A servo on the robot's carriage tips a powder cup by 140° at 180°/s. Please design what joins the cup to the servo's horn. 100 a year.

Datum: the servo's axis at the horn's front face; seen from the front, x right, y back, z up. The horn is aluminium, 19 mm across and 2.5 mm thick, with 2.6 mm holes at x ±5, z ±5. An M3 screw in its centre goes in from the front after your part is on the horn. Behind the horn, the servo's case begins at y 7, and the boss round its shaft at y 5.5.

The cup's axis is upright at x 27.5, y -19. Its shoulder, 45 mm across, lies at z 2, and the wall above it is as wide. Below that the body is 40.6 mm across and straight for 12 mm. The cup must not slip when upside down, and must come out for cleaning.

Cup and charge weigh about 30 g.

The load is small: 0.03 kg × 9.81 × 27.5 mm is 8 N mm. Grip and access decide the shape, and PA12 printed in one piece suits both.

The cup sits in a split ring, 11 mm high to stay on the straight part of the body, with a 4 mm wall. The shoulder rests on its top. One small screw across a 2.4 mm slit clamps the cup, and loosening it frees the cup for cleaning.

A short arm leads back to a 7.5 mm thick block on the horn. Above the ring, a square front edge on the block would clear the cup's wall by only 0.14 mm, which a print's tolerance can use up. A 1 mm chamfer on that edge makes the gap 0.66 mm. The upper horn hole is above the ring, so a short screw from behind is enough there. At the lower one the ring and arm give depth, so I run an M2 bolt through a 30 mm long boss to a nut behind the horn. That joint has no plastic thread to strip, but it must not be tightened hard, as the bolt's head bears on only 6.8 mm² of PA12. 0.05 N m gives about 125 N, or 18 MPa under the head, and is ample for this load. A 6.2 mm passage on the axis lets the centre screw and its key through.

CAD program (build123d, mm):

```python
"""Cup ring. The brief's datum lies at x 96, y -44, z 39; the axes point the same way."""

from build123d import *

CLEAR = {2: 2.4, 2.2: 2.6, 2.9: 3.3, 3: 3.4, 3.5: 4, 4: 4.5, 4.2: 4.7, 5: 5.5}
PILOT = {2.2: 1.75, 2.9: 2.3, 3.5: 2.8, 4.2: 3.4}  # for screws that form their own thread
HORN_FACE = 17
HORN_HOLE = 5
HORN_SCREWS = [(HORN_HOLE, HORN_HOLE), (HORN_HOLE, -HORN_HOLE)]
HORN_BLOCK = 7.5
TOOL_Y, CUP_X = -63, 123.5
CUP_PIVOT, CUP_SERVO_Y, CUP_RING_TOP = (96, 39), -27, 41
CUP_BODY = 40.6
CUP_RING_D, CUP_RING_H, CUP_RING_EAR, CUP_BOLT_GRIP = 48.6, 11, 26.5, 30
UP = (0, 0, 1)
FRONT = (0, -1, 0)
BACK = (0, 1, 0)
CUT = Mode.SUBTRACT
STANDING = (Align.CENTER, Align.CENTER, Align.MIN)


def facing(at, way, across=None):
    """The place at `at` whose z points along `way`."""
    return Location(Plane(origin=at, z_dir=way, x_dir=across))


def about(middle, size):
    return middle - size / 2, middle + size / 2


def upright(points, y):
    return [(x, y, z) for x, z in points]


def block(x, y, z, mode=Mode.ADD):
    """A box between two values on each axis."""
    with Locations((sum(x) / 2, sum(y) / 2, sum(z) / 2)):
        Box(abs(x[1] - x[0]), abs(y[1] - y[0]), abs(z[1] - z[0]), mode=mode)


def bosses(points, way, d, length, mode=Mode.ADD):
    with Locations(*[facing(p, way) for p in points]):
        Cylinder(d / 2, length, align=STANDING, mode=mode)


def holes(points, way, d, depth):
    bosses(points, way, d, depth, CUT)


def outline(corners):
    """A sketch through corners (u, v) or (u, v, radius)."""
    with BuildSketch() as shape:
        Polygon(*[c[:2] for c in corners], align=None)
        for u, v, radius in (c for c in corners if len(c) > 2):
            fillet(shape.vertices().sort_by_distance((u, v, 0))[0], radius)
    return shape.sketch


def rounded(size, radius, at=(0, 0)):
    with BuildSketch() as shape:
        with Locations(at):
            RectangleRounded(*size, radius)
    return shape.sketch


def slab(axis, span, sketch, mode=Mode.ADD):
    """Extrudes a sketch along an axis; it lies in (y, z), (x, z) or (x, y)."""
    low, high = sorted(span)
    plane = {"x": Plane.YZ.offset(low), "y": Plane.XZ.offset(-high), "z": Plane.XY.offset(low)}[axis]
    extrude(plane * sketch, amount=high - low, dir=plane.z_dir, mode=mode)


HORN_Y = CUP_SERVO_Y - HORN_FACE
CUP_HORN_SCREWS = [(CUP_PIVOT[0] + x, CUP_PIVOT[1] + z) for x, z in HORN_SCREWS]
CUP_BOLT = upright(CUP_HORN_SCREWS, HORN_Y - CUP_BOLT_GRIP)[1]
CUP_CLAMP = (CUP_X + CUP_RING_EAR, TOOL_Y - 4, CUP_RING_TOP - CUP_RING_H / 2)

span, (x, z) = (CUP_RING_TOP - CUP_RING_H, CUP_RING_TOP), CUP_PIVOT
with BuildPart() as ring:
    bosses([(CUP_X, TOOL_Y, span[0])], UP, CUP_RING_D, CUP_RING_H)
    slab("z", span, outline([(x + 2, HORN_Y), (x + 2, TOOL_Y + 4), (CUP_X, TOOL_Y), (CUP_X - 10, HORN_Y)]))
    slab("y", (HORN_Y - HORN_BLOCK, HORN_Y), rounded((6, 17), 2, (x + HORN_HOLE, z)))
    side, front = x + HORN_HOLE + 3, HORN_Y - HORN_BLOCK
    slab("z", (span[1], span[1] + 10), outline([(side - 1, front), (side, front), (side, front + 1)]), CUT)  # chamfer beside the cup's wall
    slab("y", (TOOL_Y - 4, TOOL_Y + 6), rounded((9, CUP_RING_H), 2, (CUP_CLAMP[0] - 1.5, CUP_CLAMP[2])))
    bosses([CUP_BOLT], BACK, 6, CUP_BOLT_GRIP)
    holes([(CUP_X, TOOL_Y, span[0])], UP, CUP_BODY, CUP_RING_H)
    block((CUP_X, CUP_X + 40), about(TOOL_Y, 2.4), span, CUT)
    holes([CUP_CLAMP], BACK, CLEAR[2.2], 4)
    holes([CUP_CLAMP], BACK, PILOT[2.2], 10)
    holes([CUP_CLAMP], FRONT, 4.6, 15)
    holes(upright(CUP_HORN_SCREWS[:1], HORN_Y), FRONT, PILOT[2.2], HORN_BLOCK)
    holes([CUP_BOLT], BACK, CLEAR[2], CUP_BOLT_GRIP)
    holes([CUP_BOLT], FRONT, 4.4, 10)
    holes([(x, HORN_Y, z)], FRONT, 6.2, 40)

result = ring.part
```
